- Turns a ten-turn potentiometer that reports the position of a hand-driven spindle.
- The spindle makes 9.5 turns between its stops. The potentiometer should use 75 to 95 percent of its travel and never reach its own ends.
- Mating gear: brass, 25 teeth, module 1, 20° pressure angle, 5 mm face.
- Datum: rear face of the brass gear's teeth. The potentiometer's axis is 28 mm from the spindle's.
- Potentiometer shaft: plain, 6 mm, running past the datum. Its threaded bush ends 13 mm ahead of the datum.
- The gear must be set at any angle on the shaft, then locked from the side.
- Play should cost less than 0.1 percent of the reading. No lubrication; 10 to 50 °C.
- 400 a year, with no money for a mould.

The centre distance fixes the tooth count: 2 × 28 - 25 = 31 at module 1. The potentiometer then makes 9.5 × 25/31 = 7.7 turns, 77 percent of its travel, with more than a turn spare at each end.

Acetal runs dry against brass, and the load is only the potentiometer's friction. At 400 a year the gear is turned, reamed and hobbed from bar. The 22 mm hub stays below the 28.5 mm root circle, so the hob can run out over it.

Teeth are thinned by 0.1 mm. If the brass gear's are too, the play is 0.2 mm at 15.5 mm radius, or 0.03 percent of the travel.

The gear is 12 mm long and stops 1 mm short of the potentiometer's bush. A radial M3 set screw locks it at any angle. The thick hub gives that screw 8 mm of thread, which plastic needs.

The model, in CadQuery:

```python
"""Sensor gear."""

import math
import cadquery as cq

MODULE = 1
SENSOR_TEETH = 31
BACKLASH = 0.1
FACE = 5
GEAR_L = 12
CROSS_Z = 7.5
PLASTIC_HUB = 22
SET_SCREW = 3
SHAFT = 6
CHAMFER = 0.4


def set_screw_hole():
    return cq.Workplane("YZ", origin=(0, 0, CROSS_Z)).circle(SET_SCREW / 2).extrude(PLASTIC_HUB)


def gear(teeth, bore, hub):
    pitch_r, angle = MODULE * teeth / 2, math.radians(20)
    base_r, root_r, tip_r = pitch_r * math.cos(angle), pitch_r - 1.25 * MODULE, pitch_r + MODULE
    step = 2 * math.pi / teeth

    def polar(r, a):
        return r * math.cos(a), r * math.sin(a)

    def flank(r, middle, side):
        """Point at radius r on one side (-1 or 1) of the tooth centred on the angle middle."""
        roll = math.acos(min(1, base_r / r))
        half = (math.pi * MODULE / 2 - BACKLASH) / (2 * pitch_r) + math.tan(angle) - angle - math.tan(roll) + roll
        return polar(r, middle + side * half)

    profile = cq.Workplane("XY").moveTo(*flank(root_r, 0, -1))
    for i in range(teeth):
        a = i * step
        profile = (
            profile.lineTo(*flank(base_r, a, -1))
            .threePointArc(flank(pitch_r, a, -1), flank(tip_r, a, -1))
            .threePointArc(polar(tip_r, a), flank(tip_r, a, 1))
            .threePointArc(flank(pitch_r, a, 1), flank(base_r, a, 1))
            .lineTo(*flank(root_r, a, 1))
            .threePointArc(polar(root_r, a + step / 2), flank(root_r, a + step, -1))
        )

    return (
        profile.close()
        .extrude(FACE)
        .faces(">Z")
        .workplane()
        .circle(hub / 2)
        .extrude(GEAR_L - FACE)
        .faces(">Z")
        .edges()
        .chamfer(CHAMFER)
        .faces(">Z")
        .workplane()
        .hole(bore)
    )


result = gear(SENSOR_TEETH, SHAFT, PLASTIC_HUB).cut(set_screw_hole())
```
